- Steadies a drone's video unit from above and guards its corners in a crash.
- Datum: centre of the unit, z = 0 on the plate it stands on.
- Unit: 33.5 x 33.5 x 13 mm, corner radius 3.5 mm. It is pushed in from below with its plate.
- It gives off up to 10 W from all faces, and has cooling fins on top. Plugs enter at the front and rear, and antenna leads at both sides.
- Two posts, 5 mm across, stand at (0, ±34.3). Plastic sockets round them end at z = 16. Other soft sleeves press down on this part at z = 18.
- Four duct lips of 46 mm radius, centred at (±50, ±50), pass at z = 12.6 to 14.
- It must go on and come off without tools.
- 2,000 a year.

The unit needs holding, but every covered face costs cooling. So the cradle touches it only at the corners: a 2 mm roof stands 3 mm above the fins, with a leg at each corner and open doors between for plugs and air.

TPU stretches, so it grips without screws. Two arms end in eyes with 4.7 mm bores that go over the 5 mm posts. The legs squeeze the unit's upper corners by about 0.13 mm, and the room between them widens downward to lead the unit in. They are 16.2 mm long for a gap of 16 mm, so they press on the plate and don't rattle.

The body is 37.6 mm square with 6.6 mm corner radii, which clears the duct lips by about 0.9 mm. A window of 24 x 14 mm lies over the fins, with smaller vents beside it, in the arms and in the legs.

It is injection moulded. The legs are drafted 1 degree, and slides form their vents.

CAD program (CadQuery, mm):

```python
"""Cradle. Built with the roof's underside at z = 0."""

import cadquery as cq

SIDE_POST = (0, 34.3)
DRAFT, LEAD_IN = 1, 0.3                 # on moulded walls, and at the mouths of bores and sockets
POST_D = 5
STRETCH, SQUEEZE = 0.3, 0.2                                             # TPU bores are smaller, and sleeves longer, than what they fit
SLEEVE_BORE = POST_D - STRETCH
PILOT_H = 1
LONG_BOSS = 15
CRADLE_W, CRADLE_R, CRADLE_WALL, CRADLE_T = 37.6, 6.6, 1.8, 2
CRADLE_ARM, CRADLE_EYE = 7.8, 9
VENT, VENT_PITCH, VENT_R = (4.6, 5.6), (6.8, 24), 1.2
ROOF_WINDOW = (24, 14, 2)                                               # over the unit's fins
ARM_VENT, ARM_VENT_AT, ARM_VENT_ANGLE = (5.2, 2.4), (3.2, 23.6), 18
LEG_L, LEG_VENT, LEG_VENT_AT = LONG_BOSS + PILOT_H + SQUEEZE, (3.6, 5), (12.8, -10.5)
SIDE_DOOR, END_DOOR = (17, 24), (17, 18)                                # between the legs: width at the roof and at the floor


def both_sides(point):
    return [point, (point[0], -point[1])]


def post_bore(d, z0, z1):
    """The room for a post in a soft fitting, with a lead-in at the top, where the post enters."""
    r = d / 2
    return (
        cq.Workplane("XZ")
        .polyline([(0, z0), (r, z0), (r, z1 - LEAD_IN), (r + LEAD_IN, z1), (0, z1)])
        .close()
        .revolve(360, (0, 0), (0, 1))
    )


def rounded_square(width, radius):
    return cq.Sketch().rect(width, width).vertices().fillet(radius)


def cradle_room():
    """The room between the cradle's legs, which widens downward and so leads the video unit in."""
    outline = rounded_square(CRADLE_W - 2 * CRADLE_WALL, CRADLE_R - CRADLE_WALL)
    return cq.Workplane("XY").placeSketch(outline).extrude(-LEG_L, taper=-DRAFT)


def leg_vents():
    return (
        cq.Workplane("YZ")
        .pushPoints([(side * LEG_VENT_AT[0], LEG_VENT_AT[1]) for side in (1, -1)])
        .rect(*LEG_VENT)
        .extrude(CRADLE_W, both=True)
        .edges("|X")
        .fillet(VENT_R)
    )


bore, room, vents = post_bore(SLEEVE_BORE, 0, CRADLE_T), cradle_room(), leg_vents()

# a skirt, cut down to four legs that stand on the belly plate
legs = (
    cq.Workplane("XY")
    .placeSketch(rounded_square(CRADLE_W, CRADLE_R))
    .extrude(-LEG_L, taper=DRAFT)
    .cut(room)
)
for plane, (top, bottom) in (("XZ", SIDE_DOOR), ("YZ", END_DOOR)):
    door = (
        cq.Workplane(plane)
        .polyline([(-top / 2, 0), (-bottom / 2, -LEG_L), (bottom / 2, -LEG_L), (top / 2, 0)])
        .close()
        .extrude(CRADLE_W, both=True)
    )
    legs = legs.cut(door)
legs = legs.cut(vents)

# roof, with an arm to each side post
arm = [(CRADLE_ARM, CRADLE_W / 2), (CRADLE_EYE / 2, SIDE_POST[1]), (-CRADLE_EYE / 2, SIDE_POST[1]), (-CRADLE_ARM, CRADLE_W / 2)]
roof = (
    cq.Workplane("XY")
    .rect(CRADLE_W, CRADLE_W)
    .extrude(CRADLE_T)
    .edges("|Z")
    .fillet(CRADLE_R)
)
arms = cq.Workplane("XY").polyline(arm + [(-x, -y) for x, y in arm]).close().extrude(CRADLE_T)
eyes = cq.Workplane("XY").pushPoints(both_sides(SIDE_POST)).circle(CRADLE_EYE / 2).extrude(CRADLE_T)
window = (
    cq.Workplane("XY")
    .rect(*ROOF_WINDOW[:2])
    .extrude(CRADLE_T)
    .edges("|Z")
    .fillet(ROOF_WINDOW[2])
)
roof_vents = (
    cq.Workplane("XY")
    .rarray(*VENT_PITCH, 4, 2)
    .rect(*VENT)
    .extrude(CRADLE_T)
    .edges("|Z")
    .fillet(VENT_R)
)
roof = roof.union(arms).union(eyes).cut(window).cut(roof_vents)
for side in (1, -1):
    x, y = side * ARM_VENT_AT[0], ARM_VENT_AT[1]
    arm_vents = (
        cq.Workplane("XY")
        .pushPoints([(x, y), (-x, -y)])
        .slot2D(*ARM_VENT, angle=90 + side * ARM_VENT_ANGLE)
        .extrude(CRADLE_T)
    )
    roof = roof.cut(arm_vents)

cradle = legs.union(roof)
for x, y in both_sides(SIDE_POST):
    cradle = cradle.cut(bore.translate((x, y, 0)))

result = cradle
```
